- Opens a patient's fingers as the wrist bends up, on a powered arm support. It links a fixed point beside the wrist axis to the finger plate.
- Pivots: two parallel shoulder screws, 4 mm in diameter, 77.4 mm apart, each with 2.4 mm between its head and the face behind.
- It swings in a 4 mm gap between two plates near the wrist, and the 1.2 mm screw head there shares that gap.
- Load: with the fingertips blocked at full wrist torque, about 90 N of compression.
- It works on every reach, hundreds of times a session, close to the hand.
- Ten a year.

The screws leave 2.4 mm, so the rod is 2 mm thick and keeps 0.4 mm of play. In something so thin, buckling is the first question. A 5 × 2 mm section in steel, 77.4 mm between pins, buckles sideways at about 1,000 N, over ten times the load.

The rod is bowed by about 4 mm. That adds bending of 90 N × 4 mm = 360 N mm, or 43 MPa on a section modulus of 8.3 mm³. With 9 MPa of direct compression, the total is still low for stainless 304. Stainless also needs no paint, which would wear off at the pivots.

The eyes are 9 mm across, which leaves about 2.5 mm round each hole. The laser cuts the outline, and both eyes are then reamed to 4.05 mm, because a laser-cut bore is too rough for a pivot.

The part in CadQuery (millimetres):

```python
"""Finger rod. It crosses from the back of the wrist to the palm side of the knuckle, so the fingers open as the wrist extends."""

import math
import cadquery as cq

ROD_ANCHOR_R = 16
ROD_ANCHOR_ANGLE = 70
ROD_END = (78, -12)
ROD_T = 2


def polar(r, angle):
    return r * math.cos(math.radians(angle)), r * math.sin(math.radians(angle))


ROD_ANCHOR = polar(ROD_ANCHOR_R, ROD_ANCHOR_ANGLE)

rod_points = [ROD_ANCHOR, (44, 5), ROD_END]
arc = cq.Edge.makeThreePointArc(*[cq.Vector(x, y, 0) for x, y in rod_points])
center, radius = arc.arcCenter(), arc.radius()


def offset_points(d):
    scale = (radius + d) / radius
    return [
        (center.x + (x - center.x) * scale, center.y + (y - center.y) * scale)
        for x, y in rod_points
    ]


outer = offset_points(5 / 2)
inner = offset_points(-5 / 2)

rod = (
    cq.Workplane("XY")
    .moveTo(*outer[0])
    .threePointArc(outer[1], outer[2])
    .lineTo(*inner[2])
    .threePointArc(inner[1], inner[0])
    .close()
    .extrude(ROD_T)
)
eyes = cq.Workplane("XY").pushPoints([ROD_ANCHOR, ROD_END]).circle(4.5).extrude(ROD_T)

result = (
    rod.union(eyes)
    .faces(">Z")
    .workplane(origin=(0, 0, ROD_T))
    .pushPoints([ROD_ANCHOR, ROD_END])
    .hole(4.05)
)
```
